The play of a small mitre gear pair in a robot's wrist is set at assembly by moving both gears along their axes. One gear's bearing carrier is screwed to the wrist, and this part goes between them; the other gear has a shim of its own.

- The carrier has a flange 54 mm across and a 30 mm spigot that passes through the part.
- Four M3 screws pass through on a 22 mm radius, at 18, 162, 198 and 342°.
- The wrist's face has six open 8 mm holes on a 25 mm radius, at 0, 36, 144, 180, 216 and 324°, which the flange partly covers.
- The nominal gap is 0.3 mm. The fitter must be able to choose another distance.
- The mesh needs 0.02 mm of play, so the distance must not change with time or tightening.
- Grease on one side, workshop air at the rim.
- 300 fitted a year.

Thickness is the only working dimension, so it should come from the rolling mill and not from machining. The shim is laser cut from 304 shim stock, 0.3 mm thick. The cut's burr would add to the thickness and then flatten under the screws, so it is stoned off both faces. Stainless needs no plating or paint, which would add to the thickness or creep under the screws.

It is a full ring, 54 mm outside like the flange, so the carrier is supported out to its rim between the wrist's six holes, about three quarters of the way round, and stays square. The 30.4 mm bore clears the spigot by 0.2 mm all round and leaves the centring to the spigot. Four 3.4 mm holes pass the screws, which also keep the ring in place.

Other thicknesses are cut with the same outline. For mitre gears at 20° the play changes by 2 × tan 20° × sin 45° = 0.51 of the shift, so 0.05 mm more shim opens the mesh by about 0.026 mm. That is more than the whole play, so the fitter's set goes in steps of 0.02 mm, each worth about 0.01 mm of play; where the stock has no such thickness, two thinner rings are laid together.

The part in FreeCAD (millimetres):

```python
"""Mitre shim."""

import math
import FreeCAD as App
import Part
from FreeCAD import Vector

CLEARANCE = {3: 3.4, 4: 4.5, 5: 5.5, 6: 6.6, 8: 9.0, 10: 11.0, 12: 13.5, 16: 17.5, 20: 22.0}


def polar(radius, angle):
    return radius * math.cos(math.radians(angle)), radius * math.sin(math.radians(angle))


TRUNNION_OFFSETS = [polar(22, a) for a in (18, 162, 198, 342)]
MITRE_SHIM = dict(d=54, bore=30.4, t=0.3)


def drill(x, y, d):
    return Part.makeCylinder(d / 2, MITRE_SHIM["t"] + 2, Vector(x, y, -1))


shim = Part.makeCylinder(MITRE_SHIM["d"] / 2, MITRE_SHIM["t"])
shim = shim.cut(drill(0, 0, MITRE_SHIM["bore"]))
for x, y in TRUNNION_OFFSETS:
    shim = shim.cut(drill(x, y, CLEARANCE[3]))

result = shim
Part.show(result)
```
